At each end of the two steel bands that hold down a sprayer's tank, a stud pulls the band toward the frame. Heights count from the tank's underside: the band, a strip 40 mm wide and 3 mm thick, ends 70 mm above it, and below it come a 4 mm tray and a 60 mm high tube, both with 9 mm holes, under which a lock nut bears at −64 mm. When the full tank jumps on a rough track each stud takes about 1 kN; the nut must start with the band standing 15 mm high, everything gets wet, and 480 studs are needed a year.

A plain 8 mm rod passes the 9 mm holes and is strong enough: 1 kN on an M8 thread's 36.6 mm² is 27 MPa. It is 304 stainless, cut to length and threaded at one end only.

The stud runs from −90 to +120 mm. The top 50 mm lie along the outside of the band and take the weld. The rod's axis is then 5.5 mm outside the strip's middle, so the pull also bends it with 5.5 N m, or 109 MPa in the shank. That is acceptable.

The thread is 50 mm long, from −90 to −40 mm. Below the tube 26 mm stick out. A lock nut about 9 mm high therefore starts fully with the band some 16 mm high, and 24 mm of thread above the nut's seat leave room to tighten.

The model, in FreeCAD:

```python
"""Band stud."""

import FreeCAD as App
import Part
from FreeCAD import Vector

Z = Vector(0, 0, 1)
M8 = (8, 1.25)
STUD_ZS = (-90, 120)

stud = Part.makeCylinder(M8[0] / 2, STUD_ZS[1] - STUD_ZS[0], Z * STUD_ZS[0], Z)

result = stud
Part.show(result)
```
